- Carries two radio aerials and a small signal lamp beside the mast of a driverless truck.
- Datum: the mast's axis; y rearward. The mast is a steel box section, 90 across and 70 deep, with corners of radius 8.
- Aerials: 230 tall, M12 studs at x = ±76, y = 12.
- Lamp: 36 across, M12 stud at x = 100, y = -20.
- Each stud is held by a nut from below, 18 across flats, and its lead goes on down.
- Load: a knock at an aerial's tip; the whip bends away above 50 N.
- The mast is already closed at its foot and top when this part goes on.
- Indoors. 200 a year.

Since the mast is closed at both ends, the bracket can't be threaded over it. I make it a flat collar, open in front, that slides on from behind. The slot is 0.2 wider than the mast on each side, and welds on three faces hold it.

A knock of 50 N at the tip, 230 up, puts 11,500 N mm into one ear. Its root along the mast is 71 long and 4 thick, with 189 mm³, so it sees 61 MPa. S235 sheet of 4 mm is enough.

The ears reach 116 from the axis, which leaves 16 mm round the lamp's stud. Behind the mast a strip of 10 joins them, so that both come as one part and line up by themselves. The outer corners are rounded to 12, as people pass close by. The stud holes are 12.5. Laser cutting does everything, with no bend and no thread.

The model, in build123d:

```python
"""Aerial bracket. Here the mast's axis stands at x = 0, y = 400, so the brief's y is 400 less; the top face is z = 0."""

from build123d import *

CUT = Mode.SUBTRACT
MAST_Y = 400
MAST = (90, 70)
MAST_WALL = 4
MAST_BACK = MAST_Y + MAST[1] / 2
AERIAL_T = 4
AERIAL = (76, 412)
STACK = (100, 380)
STUDS = [AERIAL, (-AERIAL[0], AERIAL[1]), STACK]


def outline(*corners):
    """A polygon; a third number rounds that corner."""
    points = [c[:2] for c in corners]
    if sum(a[0] * b[1] - a[1] * b[0] for a, b in zip(points, points[1:] + points[:1])) < 0:
        points.reverse()
    with BuildSketch() as sketch:
        Polygon(*points, align=None)
        for x, y, radius in (c for c in corners if len(c) == 3 and c[2]):
            fillet(sketch.vertices().sort_by_distance((x, y, 0))[0], radius)
    return sketch.sketch


def holes(diameter, points):
    """Round holes in the open sketch."""
    with Locations(*points):
        Circle(diameter / 2, mode=CUT)


half, gap, front, back = STACK[0] + 16, MAST[0] / 2 + 0.2, STACK[1] - 16, MAST_BACK + 10
with BuildPart() as part:
    with BuildSketch():
        ear = [(gap, MAST_BACK, MAST_WALL), (gap, front, 2), (half, front, 12), (half, STACK[1] + 16, 12), (AERIAL[0], back, 12)]
        add(outline(*ear, *((-x, y, r) for x, y, r in ear[::-1])))
        holes(12.5, STUDS)
    extrude(amount=-AERIAL_T)

result = part.part
```
